At up to 300,000 rpm this part turns a drill on air films that should be 0.015 mm thick at top speed, in two 16 mm sleeves, 22 mm long and centred 34.6 and 99.1 mm behind its nose face, the datum, and between thrust faces at 18.0 and 20.5 mm, which have 18.5 mm openings, stand at the ends of a 30 mm bore and bear 75 N in work and 2,050 N at standstill. It is also the rotor of a two-pole induction motor, whose core has a 16.6 mm bore and lies at 56.5 to 76.5 mm. Inside, it takes a collet with a 1:10 cone, 6.1 mm at the mouth and 7 mm long, on a 5.4 mm body ending at 28 mm, and a 5.2 mm drawbar with a 4.05 mm hexagon, pulled with 920 N by 10 mm disc springs from 78.75 mm back; a cover with an 11 mm bore surrounds the nose from 5.5 to 8.5 mm, a speed sensor faces the tail at 112.5 mm, and 1,500 are needed yearly.

The part's own pull rules: round the 10.2 mm spring bore the hoop stress is about 440 MPa at top speed, by the spinning-ring formula. Under the cage's rear ring the groove leaves only 1.9 mm of steel round this bore, which carries the copper too, and the stress there is up to about 640 MPa. Hardened 420 stainless bears this, and grinds well after turning.

- **Journals:** 15.96 mm in front and 15.95 mm at the tail. The hollow tail grows about 0.0095 mm in radius and the front 0.005 mm, so both films end near 0.015 mm.
- **Flange:** 29 mm across and 2.47 mm thick, for 0.015 mm of air each side. Its roots have 1.2 mm fillets, as stress peaks there, at an estimated 710 MPa.
- **Motor:** ten dovetail slots and two ring grooves hold a copper cage flush with the surface, mechanically as well as by braze.
- **Inside:** the taper, a 4.2 mm hexagon that keys the drawbar, and the spring bore with its shoulder.
- **Ends:** the 10 mm nose has flats for a 9 mm spanner. Two flats on the tail give the sensor its signal.

The part in CadQuery (millimetres):

```python
"""Shaft, built along z from its nose face at z = 0.

Sizes ending in _Z are measured from the housing's front face, 9 mm behind the nose face.
"""

from math import cos, radians, sin, tan
import cadquery as cq

EDGE = 0.3
JOURNAL = 16
THRUST_Z = 9
SPACER_T = 2.5
END_FLOAT = 0.03
CORE_L = 20
CORE_Z = 47.5
NOSE_D, NOSE_Z, NOSE_CHAMFER = 10, -9, 1
NOSE_FLATS, NOSE_FLATS_L = 9, 4.5  # a spanner holds the shaft while the collet is turned
SHAFT_D, TAIL_D = 15.96, 15.95  # the hollow tail swells more, so that both films are 0.015 at top speed
SHAFT_L, NECK_Z, FLANGE_D, FLANGE_FILLET = 114.5, 0.5, 29, 1.2
FLANGE_AT, FLANGE_T = THRUST_Z + END_FLOAT / 2 - NOSE_Z, SPACER_T - END_FLOAT
MARK_L, MARK_FLATS = 4, 15  # flats that the speed sensor counts
CAGE_ROOT, END_RING_W, DOVETAIL_ANGLE = 14, 7.2, 60  # the end rings' grooves, at the root
DOVETAIL = (JOURNAL - CAGE_ROOT) / 2 / tan(radians(DOVETAIL_ANGLE))
BARS, BAR_ROOT, BAR_CUTTER = 10, 13.4, 1.5
BAR_LEAN = 180 // BARS
BAR_FLOOR, BAR_ASIDE = BAR_ROOT / 2 * cos(radians(BAR_LEAN)), BAR_ROOT / 2 * sin(radians(BAR_LEAN)) + BAR_CUTTER / 2
CAGE_AT, END_RINGS = CORE_Z - NOSE_Z, (DOVETAIL - END_RING_W, CORE_L - DOVETAIL)
TAIL_AT = CAGE_AT + CORE_L + END_RING_W / 2
TAPER_D = 6.1
TAPER_L = 7
COLLET_D = 5.4
COLLET_L = 28
EMPTY_TRAVEL = 0.25  # without a tool the collet stops on the floor of its room, and the drawbar short of the still rod that releases it
COLLET_ROOM = COLLET_L + EMPTY_TRAVEL
SHAFT_HEX = 4.2
SHAFT_HEX_L = 3.5
DRAWBAR_BORE = 5.2
SPRING_BORE = 10.2
SPRING_SEAT_Z = 69.75


def turned(corners):
    """A ring whose section has these corners (diameter, z)."""
    section = cq.Workplane("XZ").polyline([(d / 2, z) for d, z in corners]).close()
    return section.revolve(360, (0, 0, 0), (0, 1, 0))


def two_flats(across, z, length):
    cuts = cq.Workplane("XY", origin=(0, 0, z)).pushPoints([(-across, 0), (across, 0)])
    return cuts.rect(across, across).extrude(length)


def hex_socket(across, z, length):
    return cq.Workplane("XY", origin=(0, 0, z)).polygon(6, across / cos(radians(30))).extrude(length)


def rim(body, d, *heights):
    """The round edges of that diameter about the axis, at those heights."""
    return body.edges("%CIRCLE").filter(
        lambda e: abs(2 * e.radius() - d) < 1e-3 and any(abs(e.Center().z - z) < 1e-3 for z in heights)
    ).vals()


def bar_cut(side):
    plane = cq.Plane(origin=(BAR_FLOOR, -side * BAR_ASIDE, CORE_L / 2), xDir=(0, 0, 1), normal=(1, 0, 0))
    cut = cq.Workplane(plane).slot2D(CORE_L + BAR_CUTTER, BAR_CUTTER).extrude(JOURNAL / 2 - BAR_FLOOR)
    return cut.rotate((0, 0, 0), (0, 0, 1), side * BAR_LEAN)


def bar_slot():
    """A dovetail, left by two cuts that lean apart."""
    return bar_cut(-1).union(bar_cut(1))


def ring_groove(z):
    return [(CAGE_ROOT, z), (JOURNAL, z + DOVETAIL), (JOURNAL, z + END_RING_W - DOVETAIL), (CAGE_ROOT, z + END_RING_W)]


slot = bar_slot().translate((0, 0, CAGE_AT))
shaft = turned([
    (0, 0), (NOSE_D, 0),
    (NOSE_D, NECK_Z - NOSE_Z), (SHAFT_D, NECK_Z - NOSE_Z),
    (SHAFT_D, FLANGE_AT), (FLANGE_D, FLANGE_AT),
    (FLANGE_D, FLANGE_AT + FLANGE_T), (SHAFT_D, FLANGE_AT + FLANGE_T),
    (SHAFT_D, TAIL_AT), (TAIL_D, TAIL_AT),
    (TAIL_D, SHAFT_L), (0, SHAFT_L),
])
shaft = shaft.newObject(rim(shaft, NOSE_D, 0) + rim(shaft, SHAFT_D, NECK_Z - NOSE_Z)).chamfer(NOSE_CHAMFER)
shaft = shaft.newObject(rim(shaft, TAIL_D, SHAFT_L)).chamfer(EDGE)
shaft = shaft.newObject(
    rim(shaft, NOSE_D, NECK_Z - NOSE_Z) + rim(shaft, SHAFT_D, FLANGE_AT, FLANGE_AT + FLANGE_T)
).fillet(FLANGE_FILLET)

shaft = shaft.cut(turned([
    (0, 0), (TAPER_D, 0), (COLLET_D, TAPER_L), (COLLET_D, COLLET_ROOM), (0, COLLET_ROOM),
]))
shaft = shaft.cut(hex_socket(SHAFT_HEX, COLLET_ROOM, SHAFT_HEX_L))
shaft = shaft.cut(turned([
    (0, COLLET_ROOM + SHAFT_HEX_L), (DRAWBAR_BORE, COLLET_ROOM + SHAFT_HEX_L),
    (DRAWBAR_BORE, SPRING_SEAT_Z - NOSE_Z), (SPRING_BORE, SPRING_SEAT_Z - NOSE_Z),
    (SPRING_BORE, SHAFT_L), (0, SHAFT_L),
]))

for z in END_RINGS:
    shaft = shaft.cut(turned(ring_groove(CAGE_AT + z)))
for i in range(BARS):
    shaft = shaft.cut(slot.rotate((0, 0, 0), (0, 0, 1), BAR_LEAN + i * 360 / BARS))
shaft = shaft.cut(two_flats(NOSE_FLATS, 0, NOSE_FLATS_L))
shaft = shaft.cut(two_flats(MARK_FLATS, SHAFT_L, -MARK_L))

result = shaft
```
